- Props the middle of a bar that ties together the two blade bolts of a drone's propeller.
- Below: a flat round boss, 12 mm across, tapped M4 in its centre.
- Above: the bar's underside, parallel to the boss and 14.3 mm from it.
- An M4 screw passes down through the bar and the post into the boss, with a preload of about 2.5 kN.
- The blades fold in beside the post, so it should be no wider than the boss.
- Spins on its own axis at up to 4,000 rpm, outdoors and wet.
- Quantity: 1,200 a year.

This is a spacer in compression, and its length is what matters: too short and the screw bows the bar, too long and it lifts the bar off the blade bushes. Drilling it and parting it off 6061 bar on a lathe gives square ends and a length of 14.3 mm in one set-up.

A 4.5 mm hole clears the M4 screw. The outside is 8 mm. That leaves a ring of 34 mm², so 2.5 kN of preload presses it with 73 MPa, well inside the alloy's strength. It is also 4 mm narrower than the boss, which lets a blade swing further in before its nose touches the post.

The post is plain and round, so it adds no imbalance and can be fitted either way up.

CAD program (FreeCAD, mm):

```python
"""Holder post."""

import FreeCAD as App
import Part
from FreeCAD import Vector

CLEAR = {3: 3.4, 4: 4.5, 5: 5.5}
SEAT_H = 14
BOSS_H = 12
WASHER = (16, 8.2, 1.5)
EYE_T = 8
BLADE_SPRING, BLADE_SPRING_CONE = (16, 8.2, 0.4), 0.25  # two DIN 2093 C16 in series, cones 0.5 high when free: 120 N, and 0.5 of travel left either way
WASHER_T, SPRING_GAP = WASHER[2], 2 * (BLADE_SPRING[2] + BLADE_SPRING_CONE)
POST_D = 8
BAR_Z = SEAT_H + SPRING_GAP + 2 * WASHER_T + EYE_T


def tube(d, wall, length):
    """Along z from 0."""
    outer = Part.makeCylinder(d / 2, length)
    bore = Part.makeCylinder(d / 2 - wall, length)
    return outer.cut(bore)


def make_holder_post():
    return tube(POST_D, (POST_D - CLEAR[4]) / 2, BAR_Z - BOSS_H)


result = make_holder_post()
Part.show(result)
```
